A toothed belt 15 mm wide needs a roller against its smooth back to keep it tight. The roller turns on a fixed 32 mm stud, between a side plate and the stud's head, which are 48 mm apart. From the plate, the belt runs at 32.5 to 47.5 mm. A neighbouring pulley's flange stands at 4 to 24 mm from the plate and comes within 19.6 mm of the stud's axis when the belt is tightened fully. The belt bends up to 33° round the roller with up to 1000 N in it, at a little over 2 m/min. The roller works in seawater and also in dry trials, without grease. Make eight a year.

A 1000 N belt that bends 33° presses the roller with about 1000 × 0.57 = 570 N. Over 15 mm of belt and a 32 mm stud that is 1.2 MPa, at very low speed. Plain acetal on the stud takes this wet or dry, so there is no bearing to seal or rust.

I turn it from rod. The bore is 32.2 mm, for 0.2 of play, and the length 47.7 mm, for 0.3 of end play. Under the belt the roller is 40 mm across, which leaves a 3.9 mm wall. At that size it would touch the neighbouring flange at full tension, since 20 mm of radius is more than the 19.6 available. So the 27 mm next to the plate are turned down to 35 mm. The neck's wall is only 1.4 mm, but no belt runs on it; it just keeps the roller in place along the stud.

The model, in CadQuery:

```python
"""Swing roller. Its neck, at the top, lies toward the side plate."""

import cadquery as cq

END_PLAY = 0.3  # takes up the tolerances of a stack of pieces
KINDS = ("swing", "track")
ROLLER_D = {"swing": 40, "track": 30}
STUD_D, STUD_L = {"swing": 32, "track": 22}, {"swing": 51, "track": 27}  # the long stud stands on a broad foot
STUD_HEAD_T = 3
ROLLER_PLAY = 0.2
ROLLER_NECK_D, ROLLER_NECK_L = 35, 27  # where the roller passes the neighbouring pulley's flange

ROLLER_L = {kind: STUD_L[kind] - STUD_HEAD_T - END_PLAY for kind in KINDS}
ROLLER_BORE = {kind: STUD_D[kind] + ROLLER_PLAY for kind in KINDS}

bore, outside, end = ROLLER_BORE["swing"], ROLLER_D["swing"], ROLLER_L["swing"]
roller = (
    cq.Workplane("XY")
    .circle(outside / 2)
    .extrude(end - ROLLER_NECK_L)
    .faces(">Z")
    .edges()
    .chamfer(0.3)
    .faces(">Z")
    .workplane()
    .circle(ROLLER_NECK_D / 2)
    .extrude(ROLLER_NECK_L)
    .faces(">Z")
    .workplane()
    .hole(bore)
    .faces("<Z or >Z")
    .edges()
    .chamfer(0.3)
)

result = roller
```
